An 80 mm M.2 drive needs its tail held at a place that must be cleared when a 110 mm drive is fitted instead. This support therefore has to come off the board with hand tools, yet stay put when only the drive's screw is undone.

From the board's component face, in mm: drive underside at 1.5, drive 0.8 thick. Its half-round notch, 3.5 in diameter, is centred on the support's axis. The clamping screw is M2, 2.5 long under a 5.0 head, tightened to 0.2 N m. The board is 1.57 thick with a plain 3.2 hole, and at most 2.67 may project behind it. Make 40,000 a year for use inside servers.

Its own fixing must be separate from the drive's screw. I give the riser an M3 stud, held by a thin nut behind the board, so undoing the M2 screw leaves it in place.

It is turned from 5.0 hexagon C360 bar, which gives a spanner its grip without milling, and is nickel-plated. The hexagon is 1.5 high and carries the drive. A 3.2 pilot locates the notch and ends 0.2 below the drive's top, so the screw head clamps the drive.

The stud is 3.9 long: 1.57 of board, the thin nut and a chamfered end. It projects 2.33 behind the board, inside the limit.

The M2 thread is blind. It is 2.9 deep, while the screw uses 2.3, and the drill runs on to 3.6 for the tap's lead. The full-width drilling ends within the board's thickness. Only its point reaches the length where the nut grips, but the nut's pull runs up the whole stud. So the first 1.0 below the hexagon stays plain, which leaves 0.5 of wall round the M2 thread; an M3 thread there would leave 0.19. The weakest section is then just below, between the M3 thread's root and the 1.6 drilling: 2.5 mm². Tightened to 0.2 N m, the nut pulls with about 330 N, or 135 MPa on that section, which C360 bar bears.

The model, in OpenSCAD:

```openscad
// Riser. Carries the tail of a 2280 drive. A nut on its stud keeps it on the board; it is unscrewed only for a 22110.

$fn = 96;

M3 = 3.0;
M2 = 2.0;
M2_PITCH = 0.4;
M2_MOUTH = 2.2;
DRIVE_Z = 1.5;
PILOT_D = 3.2;
PILOT_H = 0.6;
RISER_AF = 5.0;
RISER_TAPPED = 2.9;
RISER_DRILLED = 3.6;
STUD_L = 3.9;
STUD_CHAMFER = 0.4;
PILOT_TOP = DRIVE_Z + PILOT_H;
eps = 0.01;

drill = (M2 - M2_PITCH) / 2;

module drilled() {
    rotate_extrude()
        polygon([
            [0, PILOT_TOP + eps],
            [drill, PILOT_TOP + eps],
            [drill, PILOT_TOP - RISER_DRILLED],
            [0, PILOT_TOP - RISER_DRILLED - drill * tan(31)],
        ]);
}

module tapped() {
    translate([0, 0, PILOT_TOP - RISER_TAPPED])
        cylinder(d = M2, h = RISER_TAPPED + eps);
    // 90 degree countersink
    translate([0, 0, PILOT_TOP - M2_MOUTH / 2])
        cylinder(r1 = 0, r2 = M2_MOUTH / 2 + eps, h = M2_MOUTH / 2 + eps);
}

module stud() {
    rotate_extrude()
        polygon([
            [0, -STUD_L],
            [M3 / 2 - STUD_CHAMFER, -STUD_L],
            [M3 / 2, -STUD_L + STUD_CHAMFER],
            [M3 / 2, eps],
            [0, eps],
        ]);
}

module riser() {
    difference() {
        union() {
            cylinder(d = RISER_AF / cos(30), h = DRIVE_Z, $fn = 6);
            cylinder(d = PILOT_D, h = PILOT_TOP);
            stud();
        }
        tapped();
        drilled();
    }
}

riser();
```
